A detector's arm is a hand-set telescope: a 20 mm tube slides in a 25 mm one of 20.2 mm bore, and must stay where it is put under up to 15 N along the arm. This part sits for good on the end of the outer tube, takes an M5 × 16 nylon hand screw 6 mm beyond that end, and guides the screw's tip into a groove, 6 mm wide and 1.5 mm deep, along the inner tube. Pushed in, a 29 mm round fork on the inner tube comes to rest against its face, 12 mm beyond the outer tube's end. The search coils may then be only some 40 mm away, so metal is barred. One a year, for outdoor use.

With coils so near, the lock is all plastic. PVC mills easily and can be glued to the tube.

The body is a 29 mm round, matching the fork that stops against it. One half is a seat, 25.1 mm wide and 12 mm deep, glued over the outer tube. That leaves a wall of about 2 mm at the thinnest, which the tube inside backs up.

The other half is 12 mm long with a 20.2 mm bore, the same as the tube's, so the inner tube slides through without a step. A boss, 12 mm wide, runs along the whole body and reaches 22 mm from the axis. In the middle of this half it gives the M5 thread nearly 12 mm of length, where the round wall alone would give 4.4 mm. That matters for a plastic thread turned by hand every day.

A radius of 4.5 mm blends the boss into the round.

The model, in CadQuery:

```python
"""Shaft lock. Glued over the detector shaft's end, which is z = 0; its boss takes the lock screw."""

import cadquery as cq

EDGE = 0.5  # added to the blend's radius, and a margin in picking its corners
BLOCK_R = 4
SHAFT_D = 25
SHAFT_WALL = 2.4
LOCK_L = 12
LOCK_SEAT = 12
LOCK_BOSS = 22
LOCK_BOSS_W = 12
FORK_D = 29

lock = (
    cq.Workplane("XY", origin=(0, 0, -LOCK_L))
    .circle(FORK_D / 2)
    .extrude(LOCK_L + LOCK_SEAT)
    .moveTo(0, LOCK_BOSS / 2)
    .rect(LOCK_BOSS_W, LOCK_BOSS)
    .extrude(LOCK_L + LOCK_SEAT)
    .edges("|Z")
    .edges(
        cq.selectors.BoxSelector(
            (-LOCK_BOSS_W, EDGE, -LOCK_L), (LOCK_BOSS_W, LOCK_BOSS - EDGE, LOCK_SEAT)
        )
    )
    .fillet(BLOCK_R + EDGE)
    .faces(">Z")
    .workplane(origin=(0, 0, 0))
    .cboreHole(SHAFT_D - 2 * SHAFT_WALL, SHAFT_D + 0.1, LOCK_SEAT)
)
screw_hole = cq.Workplane("XZ", origin=(0, 0, -LOCK_L / 2)).circle(5 / 2).extrude(-LOCK_BOSS)

result = lock.cut(screw_hole)
```
